A diagonal brace ties a rover's wheel bracket to its belly, so that the leg can't swing fore and aft. With the lower M3 hole as datum, the upper one is 123 mm along the rover and 53 mm up. The lower seat faces inward; the upper seat faces outward and lies 2 mm further in. The upper seat ends 5.5 mm from its hole, toward the bracket, and the wall beyond then falls back by 7.5 mm. A rim juts out 7 mm above the upper hole, and a wall of the bracket stands 6.5 mm beyond the lower one, on the side away from the upper hole. A payload leaves 18 mm free inward of the upper seat. A landing pulls on the brace with up to about 250 N, and driving loads it with about 110 N either way. We need 20 a year, light and unharmed by dust.

Two seats that face each other 2 mm apart suit a tube with flattened ends: a 1 mm wall pressed double is exactly 2 mm thick. I use 6 x 1 mm tube in 3003-H14, which flattens without the cracking that a harder alloy risks.

Both ends are pressed to the same side, so the flats lie in one plane. Each flat is 13 mm long, reaches 5 mm past its hole and then swells back to round over 7 mm, clear of the upper seat. The lower flat's corner clears the bracket's wall by only 0.16 mm, so the ends can't be longer. The holes are 3.4 mm, 133.9 mm apart.

At the eye about 10 mm² is left, so 250 N gives 25 MPa. The flats lie 2 mm off the tube's axis, so the pull also bends the brace: the tube sees 250 / 15.7 + 250 x 2 / 17 = 45 MPa, and a flat that took all the bending would see 250 / 16.9 + 500 / 5.4 = 107 MPa. 3003-H14 yields at about 145 MPa, so it holds. In compression the tube buckles near π² x 69,000 x 51 / 133.9² = 1,900 N, far above the 110 N from driving.

The part in CadQuery (millimetres):

```python
"""Strut. A tube along x, both ends pressed flat to its +z side, which faces outward on the rover, and drilled; the lower eye is over the origin."""

import math
import cadquery as cq

WHEELBASE = 300
SEAM_RISE = 106  # the seam of the rover's body above its axles
CLEAR = {2: 2.4, 3: 3.4, 4: 4.5, 5: 5.5}
STRUT_D = 6
STRUT_WALL = 1
STRUT_FLAT = 13
STRUT_END = 5
STRUT_LOW = (-19.5, 32)  # its eye on the wheel bracket, along the rover and up from the axle
STRUT_HIGH = (7.5, -21)  # its eye on the belly, along from the rover's middle and up from the seam
STRUT_RUN = (WHEELBASE / 2 + STRUT_LOW[0] - STRUT_HIGH[0], SEAM_RISE + STRUT_HIGH[1] - STRUT_LOW[1])
STRUT_SPAN = math.hypot(*STRUT_RUN)

start, end, cone = -STRUT_END, STRUT_SPAN + STRUT_END, 1.2 * STRUT_D
wide, flush = math.pi * (STRUT_D - STRUT_WALL) / 2 + STRUT_WALL, STRUT_D / 2 - STRUT_WALL


def taper(tip, way, inset):
    return (
        cq.Workplane("YZ", origin=(tip + way * STRUT_FLAT, 0, 0))
        .moveTo(0, flush)
        .slot2D(wide - 2 * inset, 2 * (STRUT_WALL - inset))
        .workplane(offset=way * cone)
        .slot2D(STRUT_D - 2 * inset - 0.01, STRUT_D - 2 * inset - 0.02)
        .loft(ruled=True)
    )


strut = (
    cq.Workplane("YZ", origin=(start + STRUT_FLAT + cone, 0, 0))
    .circle(STRUT_D / 2)
    .circle(STRUT_D / 2 - STRUT_WALL)
    .extrude(end - start - 2 * (STRUT_FLAT + cone))
)
for tip, way in ((start, 1), (end, -1)):
    flat = (
        cq.Workplane("YZ", origin=(tip, 0, 0))
        .moveTo(0, flush)
        .slot2D(wide, 2 * STRUT_WALL)
        .extrude(way * STRUT_FLAT)
    )
    strut = strut.union(flat).union(taper(tip, way, 0)).cut(taper(tip, way, STRUT_WALL - 0.05))

strut = (
    strut.copyWorkplane(cq.Workplane("XY", origin=(0, 0, STRUT_D / 2)))
    .pushPoints([(0, 0), (STRUT_SPAN, 0)])
    .hole(CLEAR[3])
)

result = strut
```
